This plate closes the sensor head on top of a driverless truck and carries its navigation lidar. Datum: the head's centre; y runs to the rear.

- Head wall: a rolled steel band, inside 375.4 × 215.4 mm with corners of about 28 mm. The plate drops in from above.
- Supports: four pillars tapped M6, at x = ±170 and y = ±80 mm.
- The lidar stands on a levelling plate at y = 58 mm. Three M4 screws at (±56, 58) and (0, 2) mm pull it down on rubber washers, and are turned from above only.
- The lidar's 14 mm plug points down through the plate.
- Lidar and levelling plate weigh under 1 kg.
- Indoor use; 300 a year.

The lid is flat and needs only an outline and holes, so it is laser-cut from mild steel and tapped.

The outline is 374.4 × 214.4 mm with 27 mm corners, 0.5 mm inside the band all round. The lid drops in without force even if the rolled band is slightly out of shape. Four 6.6 mm holes fit the pillars.

Nobody can hold a nut inside the closed head, so the three levelling screws go into threads in the lid. That sets the thickness: 4.8 mm gives an M4 thread 1.2 diameters of hold. The sheet is also stiff enough that a lidar of under 1 kg keeps its level.

A 20 mm hole under the lidar passes the 14 mm plug with 3 mm to spare all round, since the levelling plate may shift a little.

CAD program (CadQuery, mm):

```python
"""Head lid. The origin lies 5 mm in front of the head's centre, so every y here is 5 more than in the brief."""

import cadquery as cq

T2 = 2.28
T5 = 4.76
CLEAR = {3: 3.4, 4: 4.5, 5: 5.5, 6: 6.6, 8: 9, 10: 11, 12: 13.5}  # clearance holes, ISO 273 medium
HEAD_W = 380
HEAD_D = 220
HEAD_R = 30
HEAD_Y = 5
LIDAR_Y = 63

LIDAR_PLATE_HOLES = [(56, 0), (-56, 0), (0, -56)]


def head_outline(gap):
    inset = T2 + gap
    return (
        cq.Sketch()
        .rect(HEAD_W - 2 * inset, HEAD_D - 2 * inset)
        .vertices()
        .fillet(HEAD_R - inset)
        .reset()
    )


lid = (
    cq.Workplane("XY", origin=(0, HEAD_Y, 0))
    .placeSketch(head_outline(0.5))
    .extrude(T5)
    .faces(">Z")
    .workplane(origin=(0, HEAD_Y, 0))
    .rarray(340, 160, 2, 2)
    .hole(CLEAR[6])
    .faces(">Z")
    .workplane(origin=(0, LIDAR_Y, 0))
    .pushPoints(LIDAR_PLATE_HOLES)
    .hole(4)
    .faces(">Z")
    .workplane(origin=(0, LIDAR_Y, 0))
    .hole(20)
)

result = lid
```
